- Needed: 60 a year of the electronics housing under a robot's arm, used in rain.
- Datum: centre of the underside; x forward, z up, mm.
- The arm's base, on the lid, passes down 58 N m, toward any side as the arm turns, and 14 kg.
- Lid: underside at z 94, M4 at x ±70, y ±97. Two nuts, 8.7 across, hang under it at x −77, y ±106.
- Chassis below: M4 at x −39 and 36, y ±99, tightened from above. Cable grommet, 20, at x −9, y 0. The chassis top is open from x −75 to 51, y ±90, so nuts may hang under the floor there.
- Controller on the floor: M4 at x 45, y ±56.
- Separate end walls fit 234 between the sides at x ±93; M4 from the side at x ±79, z 21 and 73.
- A sloping rear wall runs at 45° from x −93, z 76 down to x −156, z 13; M4 from the side at (−111.4, 37.8) and (−135.4, 13.8).

Floor, sides and lid supports should be one piece, since the arm's moment runs through all of them. A channel of 3 mm 5052 with two lips, laser-cut, folded and powder coated, does it with four bends.

The lid's screws stand 140 mm apart lengthwise and 194 mm across. With the arm straight ahead, two of them share 58 / 0.14 = 414 N, or 207 N each. With the arm askew, one corner takes the most: 58 / 2 × √(1 / 0.14² + 1 / 0.194²) = 255 N. That bends the lip over 20 mm; spread across about 40 mm of its length, it gives roughly 85 MPa, well within this sheet. The lips are 30 mm wide to hold the clinch nuts and leave 180 mm open for wiring.

Holes of 8.5 mm in the lips lie straight above the chassis screws and let the driver through. Two of 9.5 mm clear the lid's hanging nuts.

The sides run on rearward as cheeks for the sloping wall, which saves two brackets. Each cheek is notched 3 mm wide beside the floor's bend, so that folding doesn't drag it.

The model, in build123d:

```python
"""Middle shell. Its walls run on as cheeks for the sloping tail."""

from build123d import *

SHEET = 3
BEND_R = 4
BEND = SHEET + BEND_R
DECK_SCREWS = [(x, y) for x in (-30, 45) for y in (-99, 99)]
GROMMET_HOLE = 20
BOX_L = 186
BOX_W = 240
BOX_H = 94
BOX_LIP = 30
CORNER_SCREW = 14
CORNER_Z = (21, 73)
BOX_X = {"rear": -28, "middle": 9, "front": 16}
LID_SCREW_Y = 97
SLOPE_TOP, SLOPE_RUN = 76, 63
CLEAR = {2: 2.4, 3: 3.4, 4: 4.5, 5: 5.5, 6: 6.6, 8: 8.5}
CLINCH = {4: (5.4, 7.9), 5: (6.4, 8.7)}  # self-clinching nuts: hole, body
NUT_HOLE = CLINCH[4][0]
DOWN = (Align.CENTER, Align.CENTER, Align.MAX)
CUT = Mode.SUBTRACT


def corners(x, y):
    return [(a * x, b * y) for a in (-1, 1) for b in (-1, 1)]


def top(z):
    return Plane.XY.offset(z)


def flank(y):
    """A face that looks along y, away from the middle; its own x is x, and z runs up where y < 0."""
    return Plane((0, y, 0), (1, 0, 0), (0, 1 if y > 0 else -1, 0))


def outline(points, on=Plane.XY):
    """A polygon; a third number rounds that corner."""
    with BuildSketch(on) as sketch:
        with BuildLine():
            Polyline(*[p[:2] for p in points], close=True)
        make_face()
        for x, y, r in (p for p in points if len(p) > 2):
            fillet(sketch.vertices().sort_by_distance((x, y, 0))[0], r)
    return sketch.sketch


def holes(face, points, d, depth):
    with Locations(face), Locations(*points):
        Cylinder(d / 2, depth, align=DOWN, mode=CUT)


def folded(points, on):
    """The section of a bent sheet. The points follow one face; the metal lies to the left of them."""
    ways = [Vector(b[0] - a[0], b[1] - a[1]).normalized() for a, b in zip(points, points[1:])]
    near, far = [], []
    for k, p in enumerate(points):
        before, after = ways[max(k - 1, 0)], ways[min(k, len(ways) - 1)]
        mitre = (before + after) / (1 + before.dot(after))
        turn = before.cross(after).Z
        radii = [(BEND,), (BEND_R,)] if turn > 0.01 else [(BEND_R,), (BEND,)] if turn < -0.01 else [(), ()]
        near.append((*p, *radii[0]))
        far.append((p[0] - SHEET * mitre.Y, p[1] + SHEET * mitre.X, *radii[1]))
    return outline(near + far[::-1], on)


def shell(length, width):
    """Floor, two walls and two lips, open at both ends; with the holes for the corner screws."""
    y = width / 2
    extrude(folded([(BOX_LIP - y, BOX_H), (-y, BOX_H), (-y, 0), (y, 0), (y, BOX_H), (y - BOX_LIP, BOX_H)], Plane.YZ), length / 2, both=True)
    holes(flank(-y), [(way * (length / 2 - CORNER_SCREW), z) for way in (-1, 1) for z in CORNER_Z], CLEAR[4], width)


def floor_holes(segment, turn=lambda x, y: (x, y)):
    """The screws into the chassis, the driver's way to them through the lips, and the way for the leads"""
    spots = [turn(x - BOX_X[segment], y) for x, y in DECK_SCREWS]
    holes(top(SHEET), spots, CLEAR[4], SHEET)
    holes(top(BOX_H), spots, 8.5, SHEET)
    holes(top(SHEET), [turn(-BOX_X[segment], 0)], GROMMET_HOLE, SHEET)


def ears(at, span):
    return [(at[0], at[1] - span / 2), (at[0], at[1] + span / 2)]


CONTROLLER = ((45, 0), 112)
LID_SCREWS = corners(70, LID_SCREW_Y)
KNOBS, PLATE_SCREW = [(-68, 106), (114, -104), (114, 52)], (-68, -106)
SLOPE = Pos(-BOX_L / 2, 0, SLOPE_TOP) * Rot(Y=45)
SLOPE_SCREWS = [(CORNER_SCREW, -40), (CORNER_SCREW, -74)]

x, low = -BOX_L / 2, BEND + 1
with BuildPart() as box:
    shell(BOX_L, BOX_W)
    cheek = [(x, SLOPE_TOP), (x - SLOPE_RUN, SLOPE_TOP - SLOPE_RUN, 2), (x - SLOPE_RUN + 12, 1, 2), (x - 3, 1), (x - 3, low), (x, low)]
    for y in (-BOX_W / 2, BOX_W / 2 - SHEET):
        extrude(outline(cheek, Plane.XZ.offset(-y)), SHEET, dir=(0, 1, 0))
    spots = [(SLOPE * Pos(a, 0, b)).position for a, b in SLOPE_SCREWS]
    holes(flank(-BOX_W / 2), [(p.X, p.Z) for p in spots], CLEAR[4], BOX_W)
    floor_holes("middle")
    holes(top(SHEET), ears(*CONTROLLER), NUT_HOLE, SHEET)
    holes(top(BOX_H), LID_SCREWS, NUT_HOLE, SHEET)
    holes(top(BOX_H), [(x - BOX_X["middle"], y) for x, y in (KNOBS[0], PLATE_SCREW)], CLINCH[5][1] + 0.8, SHEET)

result = box.part
```
